We have a gap to bridge between a small pinion and the driven wheel of a toy, and need the gear in between.

It turns on a fixed steel pin, 2.0 across. Module is 0.5, pressure angle 20°. The pinion has 10 teeth, is nylon, and its axis is 8.0 mm away. The wheel has 48 teeth, is ABS, and is 17.5 mm away. Both have a profile shift of +0.25.

Along the pin, z 0 is the face of the housing's seat. The pinion's teeth end at 1.75, and the wheel's lie from 0.15 to 2.25. From there up to 8.85 the wheel is 30 across, so its rim passes 2.5 mm from your pin's axis; don't touch that either. A larger gear on the pinion's shaft passes beside the seat, with its face at −0.35; don't touch it. A rib of the cover stops your teeth's upper face at 1.9. Beyond it is a round pocket, 5.2 across, which ends at 8.3.

Torque is 25 mN m at most, at about 55 rpm. Yearly need: 200,000.

Both distances fit 22 teeth: (10 + 22)/4 = 8.0 and (22 + 48)/4 = 17.5 mm. A shift of −0.25 cancels that of both neighbours. The material is acetal, which runs dry against nylon and ABS.

The teeth are 1.6 mm wide and carry 25 mN m ÷ 5.5 mm = 4.5 N. That width alone would guide the gear badly: with 0.1 mm of play on the pin it could tilt 0.37 mm at its rim, enough to reach the larger gear beside it. So a hub, 3.95 across, runs up into the pocket, 0.5 mm clear of the wheel's rim, and makes the 2.1 bore 7.4 mm long. The tilt drops to about 0.08 mm.

The flat lower face bears on the seat and the upper one on the rib, each with 0.15 mm of play. The mould is fed through the hub's end, which stays at least 0.6 mm short of the pocket's floor, so the gate's mark never rubs.

The model, in FreeCAD:

```python
"""Idler. Origin on the pin's axis, 5.55 above the housing's seat; the hub points to +Z."""

import math
import FreeCAD as App
import Part
from FreeCAD import Vector

DRAFT = 0.7
LEAD_IN = 0.3
MODULE, PRESSURE_ANGLE, SHIFT, BACKLASH = 0.5, 20.0, 0.25, 0.1
IDLER_TEETH = 22
GEAR_BORE = 2.1
GEAR_HUB_D = 3.95
LAST_MESH = (-5.4, -3.8)
GEAR_HUB_X = 2.0
SLOPE = math.tan(math.radians(DRAFT))


def boss(d, root, tip):
    """A drafted round from z = root to z = tip."""
    height = tip - root
    return Part.makeCone(d / 2, d / 2 - height * SLOPE, height, Vector(0, 0, root))


def bore(d, mouth, floor):
    """A hole with a lead-in at its mouth."""
    hole = Part.makeCylinder(d / 2, floor - mouth, Vector(0, 0, mouth))
    lead_in = Part.makeCone(d / 2 + LEAD_IN, d / 2, LEAD_IN, Vector(0, 0, mouth))
    return hole.fuse(lead_in)


def teeth(count, shift):
    """An involute gear's outline, with a tooth on +X."""
    pitch_r = MODULE * count / 2
    base_r = pitch_r * math.cos(math.radians(PRESSURE_ANGLE))
    root_r, tip_r = pitch_r - MODULE * (1.25 - shift), pitch_r + MODULE * (1 + shift)
    thick = MODULE * (math.pi / 2 + 2 * shift * math.tan(math.radians(PRESSURE_ANGLE))) - BACKLASH / 2

    def involute(r):
        a = math.acos(min(base_r / r, 1))
        return math.tan(a) - a

    def half(r):
        return thick / (2 * pitch_r) + involute(pitch_r) - involute(r)

    def at(r, angle):
        return Vector(r * math.cos(angle), r * math.sin(angle), 0)

    start_r, step = max(base_r, root_r), 2 * math.pi / count
    radii = [start_r + (tip_r - start_r) * k / 3 for k in range(4)]
    edges = []
    for middle in (k * step for k in range(count)):
        flanks = []
        for side in (-1, 1):
            curve = Part.BSplineCurve()
            curve.interpolate([at(r, middle + side * half(r)) for r in radii])
            flank = [curve.toShape()]
            if root_r < start_r:
                line = Part.LineSegment(at(root_r, middle + side * half(root_r)),
                                        at(start_r, middle + side * half(start_r)))
                flank = [line.toShape()] + flank
            flanks += [flank]
        tip = Part.Arc(*[at(tip_r, middle + side * half(tip_r)) for side in (-1, 0, 1)])
        root = Part.Arc(at(root_r, middle + half(root_r)),
                        at(root_r, middle + step / 2),
                        at(root_r, middle + step - half(root_r)))
        edges += flanks[0] + [tip.toShape()] + flanks[1][::-1] + [root.toShape()]
    return Part.Face(Part.Wire(edges))


def gear(count, shift, low, high):
    outline = teeth(count, shift)
    outline.translate(Vector(0, 0, low))
    return outline.extrude(Vector(0, 0, high - low))


part = gear(IDLER_TEETH, -SHIFT, *LAST_MESH)
part = part.fuse(boss(GEAR_HUB_D, LAST_MESH[1], GEAR_HUB_X))
part = part.cut(bore(GEAR_BORE, LAST_MESH[0], GEAR_HUB_X))

result = part.removeSplitter()
Part.show(result)
```
